At the bottom front of a test rover's body, a member lies on the 5 mm base plate between two corner uprights, whose inner faces are 717 mm apart. It holds the foot of the front wall and carries a 20 × 40 mm mast upright. Measured from the left upright's face, the mast upright is centred at 458.5 mm, and two M5 screws rise through the plate and this piece into it, at 448.5 and 468.5 mm.

M4 screws hold the wall to its front face at 148.5, 320.5, 396.5 and 568.5 mm, 10 mm above the plate, and two more come up through the plate at 88.5 and 628.5 mm. A pull on the mast pushes the upright's foot sideways with 400 N at worst. Two are needed a year.

Six M4 screws meet this piece from two sides, and two M5 pass through it. A solid bar would need six tapped holes in the right places. A length of 20 × 20 mm slotted profile in 6063-T6 takes the M4 screws in nuts that slide along its slots, so wall and plate set their position and nothing has to be tapped.

It is 716 mm long, which leaves 0.5 mm to the upright at each end. The full distance of 717 mm would leave no play: a piece sawn 0.5 mm long would not go in without forcing the uprights apart. The mast upright's holes lie 448 and 468 mm from its left end. The only drilling is two 5.5 mm holes, 20 mm apart, straight down through the profile for the mast upright's screws. These clamp plate, sill and upright together. Even if friction gave nothing, 400 N shared by two M5 is about 14 MPa of shear in each. The ends stay plain, as the base plate already locates the piece.

The part in CadQuery (millimetres):

```python
"""Front sill. z runs along it from the left upright's face; y points up, from the middle of its height."""

import cadquery as cq

CLEAR = {3: 3.4, 4: 4.5, 5: 5.5, 6: 6.6, 8: 9}  # ISO 273, medium
BODY_W = 760
SKIN = 1.5
SEAM = 1  # play between the uprights, half of it at each end
CELL, SLOT_W, SLOT_LIP, SLOT_DEPTH, SLOT_INNER, CORE_D = 20, 5, 1.8, 6.3, 11.5, 4.2  # 20 mm profile series, slot 5
FRAME_X = BODY_W / 2 - SKIN - CELL / 2
MAST_X = 100

lip, floor, web = CELL / 2 - SLOT_LIP, CELL / 2 - SLOT_DEPTH, 1.15
half = [(SLOT_W / 2, CELL / 2), (SLOT_W / 2, lip), (SLOT_INNER / 2, lip), (SLOT_INNER / 2, SLOT_INNER / 2 + web), (floor - web, floor)]

SPAN_X = 2 * FRAME_X - CELL
MAST_HOLES = [(0, SPAN_X / 2 + MAST_X + x) for x in (-CELL / 2, CELL / 2)]
length = SPAN_X - SEAM

section = cq.Workplane("XY", origin=(0, 0, SEAM / 2))
bar = section.rect(CELL, CELL).extrude(length).edges("|Z").fillet(1.5)

slot = section.polyline(half[::-1] + [(-x, y) for x, y in half]).close().extrude(length)
for turn in (0, 90, 180, 270):
    bar = bar.cut(slot.rotate((0, 0, 0), (0, 0, 1), turn))

bar = bar.cut(section.circle(CORE_D / 2).extrude(length))

holes = (
    cq.Workplane("XZ", origin=(0, CELL / 2, 0))
    .pushPoints(MAST_HOLES)
    .circle(CLEAR[5] / 2)
    .extrude(CELL)
)

result = bar.cut(holes)
```
